- The top of a mower's cutting deck; it carries engine and generator.
- Datum: the cutter's axis; x forward, depths below the plate's top.
- Engine: 16 kg, pilot 70, three M10 bolts on a 203 circle, one straight ahead.
- Generator: 5.4 kg, at x -257, slides 24 along x. Its 28 mm pulley hub passes through; M8 threads at ±22, ±88 from its axis.
- Generator's cover: M6 threads at ±60, ±160 from the same axis. Belt tray below: M6 at x -328 and 62, y ±66.
- Hangers: on top at x 53 and -245, y 251 to 258, 70 long.
- Blades: circle 550, cutting 58 deep. Steel must reach 3 deeper.
- Rubber curtains close front and rear.
- Steel skirts, 3 mm thick, are welded under both sides from lip to lip and reach 62 deep.
- Tubes, 30 square, are welded on top round the engine: two across at x -105 and 135, two between them at y ±120.
- Frame walls at y ±296; the deck sways 5. Ahead of x 210, counting the deck's swing as it is lowered, nuts and bolt ends stand 13 inside them.
- 500 a year.

The plate must cover a 550 mm circle between walls 592 mm apart. At 578 mm it leaves 7 mm a side, more than the sway. Full width up to the front would strike the nuts, so beyond the middle 380 mm the sides taper to 480 mm. The rear tapers alike, which lets one curtain fit both ends. The hangers' feet still find plate under them.

Front and rear are folded down as lips, 62 mm deep. They end 4 mm below the cut, stiffen the plate and carry the curtains on four bolts each. The plate's own sides stay open; the welded skirts close them to the same depth.

I use 3 mm S235, laser-cut in one go with every hole, so engine and generator sit true to each other. So thin a plate needs the welded tubes to hold it stiff under the engine. The engine's pilot gets a 70.4 mm hole. The pulley's hub passes a slot 32 mm wide and 56 mm long, which covers the 24 mm of travel. The other threads are weld nuts and clinch nuts, masked from the powder.

CAD program (CadQuery, mm):

```python
"""Deck plate. The origin lies in the middle of its top face, 25 mm behind the cutter's axis.

Constants in x count from the mower's middle, those in z from the floor."""

import cadquery as cq

RIGHT, LEFT = -1, 1
SIDES = (RIGHT, LEFT)
PLAY = 0.2
EDGE_BREAK = 0.3  # on the cut edges, which are brushed in the flat
CLEAR = {3: 3.4, 4: 4.5, 5: 5.5, 6: 6.6, 8: 9, 10: 11}
CLINCH_HOLE, WELD_NUT = {5: 6.4, 6: 8.7}, (14, 6.5, 10.5)  # DIN 929 M8: flats, height, pilot
HALF_WIDTH, PLATE_T = 300, 4
CUT_HIGH = 150
CUTTER_X, GENERATOR_X, DECK_Z, DECK_T = 70, -187, 208, 3
DECK_GAP = 7  # to each frame wall, as the deck sways downhill
DECK_X, DECK_L, DECK_Y, DECK_END_Y, DECK_STRAIGHT = 45, 660, HALF_WIDTH - PLATE_T - DECK_GAP, 240, 380
SKIRT_Z = CUT_HIGH - 4  # lips and skirts end 3 or more below the cut, to ISO 5395
CURTAIN_BOLTS = (-210, -70, 70, 210)
CURTAIN_BOLT_Z = 187
COVER_BOLTS = (120, 320)
ENGINE_PCD = 203
ENGINE_PILOT = (70, 4)
GENERATOR_BOLTS = [(a * 22, b * 88) for a in SIDES for b in SIDES]
TENSION = 24
PULLEY_HUB = (28, 214)
GUARD_X = (-272, 146)
GUARD_BOLTS = [(x, s * 66) for x in (GUARD_X[0] + 14, GUARD_X[1] - 14) for s in SIDES]

COVER_FEET = [(a * COVER_BOLTS[0] / 2, b * COVER_BOLTS[1] / 2) for a in SIDES for b in SIDES]
DECK_SIDE = [(-DECK_L / 2 + 10, DECK_END_Y), (-DECK_STRAIGHT / 2, DECK_Y), (DECK_STRAIGHT / 2, DECK_Y), (DECK_L / 2 - 10, DECK_END_Y)]
DECK_LIP = DECK_Z - SKIRT_Z

end = DECK_L / 2
cutter = cq.Workplane("XY", origin=(CUTTER_X - DECK_X, 0, 0))
generator = cq.Workplane("XY", origin=(GENERATOR_X - DECK_X, 0, 0))
mower = cq.Workplane("XY", origin=(-DECK_X, 0, 0))

# the sheet with its two lips folded down
inside = (
    cq.Workplane("XY", origin=(0, 0, -DECK_LIP))
    .box(DECK_L - 2 * DECK_T, 2 * DECK_Y, DECK_LIP - DECK_T, centered=(True, True, False))
    .edges("|Y and >Z")
    .fillet(DECK_T)
)
part = (
    cq.Workplane("XY", origin=(0, 0, -DECK_LIP))
    .box(DECK_L, 2 * DECK_Y, DECK_LIP, centered=(True, True, False))
    .edges("|Y and >Z")
    .fillet(2 * DECK_T)
    .cut(inside)
)

# its outline, and the slot for the generator's pulley
side = [(-DECK_L, DECK_END_Y), *DECK_SIDE, (DECK_L, DECK_END_Y)]
plan = cq.Workplane("XY").polyline(side + [(x, -y) for x, y in side[::-1]]).close().extrude(-DECK_LIP)
part = (
    part.intersect(plan)
    .copyWorkplane(generator)
    .pushPoints([(0, 0)])
    .slot2D(TENSION + PULLEY_HUB[0] + 4, PULLEY_HUB[0] + 4)
    .cutBlind(-DECK_LIP)
)

# cut edges on both skins, without the bend lines and the edges across the sheet
part = (
    part.edges()
    .filter(lambda e: e.Length() > DECK_T + 0.5)
    .filter(lambda e: e.BoundingBox().ylen < 2 * DECK_END_Y - 1 or e.Center().x ** 2 < 1 or e.Center().z < -DECK_LIP + 0.1)
    .chamfer(EDGE_BREAK)
)

# round holes
part = (
    part.copyWorkplane(cutter)
    .pushPoints([(0, 0)])
    .hole(ENGINE_PILOT[0] + 2 * PLAY)
    .polarArray(ENGINE_PCD / 2, 0, 360, 3)
    .hole(CLEAR[10])
    .copyWorkplane(generator)
    .pushPoints(GENERATOR_BOLTS)
    .hole(WELD_NUT[2])
    .pushPoints(COVER_FEET)
    .hole(CLINCH_HOLE[6])
    .copyWorkplane(mower)
    .pushPoints(GUARD_BOLTS)
    .hole(CLINCH_HOLE[6])
    .copyWorkplane(cq.Workplane("YZ", origin=(end, 0, CURTAIN_BOLT_Z - DECK_Z)))
    .pushPoints([(y, 0) for y in CURTAIN_BOLTS])
    .hole(CLEAR[6])
)

result = part
```
